An exoskeleton's ankle block has a sharp-edged base with springs standing on it. It needs a cover that keeps knocks and the other shoe off it. Take the ankle's pitch axis as datum, x forward, z up.

The base plate runs from x = -80 to 64 and y = ±45, between z = -92 and -80. It has M4 threads from below at x = 50 and -66 on the centre line. A riser, x = ±20 and y = ±39, goes down from it to the foot plate at z = -127, and sensor leads pass beside it. The wearer's tread begins 68 mm inboard.

Above the base a block with wings rolls ±20° about an axis at z = -56; its wing corners, at y = ±44 and z = -32, must stay free. No load except kicks. Six a year, both feet, in the suit's colour.

Six covers a year don't pay for a mould, so this one is sintered in PA12 with 2 mm walls and painted.

It is a tub that comes up from below round the base. The top opening, 148 × 98 mm, leaves 2 mm at the plate's ends and 4 mm at its sides. The bottom opening, 56 × 82 mm, passes the riser, with 8 mm in front and behind for the leads.

At full roll a wing corner comes down to about z = -48 at y = 50. The cover's upper edges therefore slope down toward the sides, where the rim lies about 16 mm lower. The sides stand at y = ±58, 10 mm from the tread, and the bottom ends at about z = -112, 15 mm above the foot plate.

Two wells rise to the base's underside and take M4 screws from below, with 3 mm of nylon under each head. The shape is symmetrical about the centre line, so it fits both feet.

CAD program (CadQuery, mm):

```python
"""Ankle cover."""

import cadquery as cq

ANKLE_Z = 145
CLEAR = {2.5: 2.7, 3: 3.4, 4: 4.5, 5: 5.5, 6: 6.6, 8: 9, 10: 11}
DECK_Z = -80
DECK_T = 12
TUB_SCREWS = [(50, 0), (-66, 0)]
WALL = 2
WELL_FLOOR = 3
ANKLE_COVER = dict(radius=10, side=[(-108, -50), (-108, -108), (70, -112), (76, -50)],
                   front=[(-58, -112), (58, -112), (58, -68), (0, -46), (-58, -68)])


def oblong(u0, u1, v0, v1, radius, start, end):
    """An upright block with rounded corners, from z = start up to z = end."""
    return (
        cq.Workplane("XY", origin=((u0 + u1) / 2, (v0 + v1) / 2, start))
        .rect(u1 - u0, v1 - v0)
        .extrude(end - start)
        .edges("|Z")
        .fillet(radius)
    )


def faceted(radius, side, front, wall=0):
    """A body of flat facets with rounded edges, from its side and front outlines; with wall, the room inside it."""
    across = cq.Workplane("XZ").polyline(side).close().offset2D(-radius).extrude(100, both=True)
    along = cq.Workplane("YZ").polyline(front).close().offset2D(-radius).extrude(200, both=True)
    core = across.intersect(along).solids()
    return core.shell(radius - wall).union(core)


def screw_wells(body, seats, z, within):
    """Bosses from the cover's wall up to the base's underside, each with a well for an M4 screw."""
    seat = cq.Workplane("XY", origin=(0, 0, z))
    floor = cq.Workplane("XY", origin=(0, 0, z - WELL_FLOOR))
    bosses = seat.pushPoints(seats).circle(6.5).extrude(-120).intersect(within)
    holes = seat.pushPoints(seats).circle(CLEAR[4] / 2).extrude(-120)
    wells = floor.pushPoints(seats).circle(4.25).extrude(WELL_FLOOR - 120)
    return body.union(bosses).cut(holes).cut(wells)


cover = faceted(**ANKLE_COVER).cut(faceted(**ANKLE_COVER, wall=WALL))
cover = cover.cut(oblong(-82, 66, -49, 49, 8, DECK_Z, 0))
cover = cover.cut(oblong(-28, 28, -41, 41, 8, -ANKLE_Z, DECK_Z))  # for the riser and the load cells' leads
cover = screw_wells(cover, TUB_SCREWS, DECK_Z - DECK_T, faceted(**ANKLE_COVER, wall=1))

result = cover
```
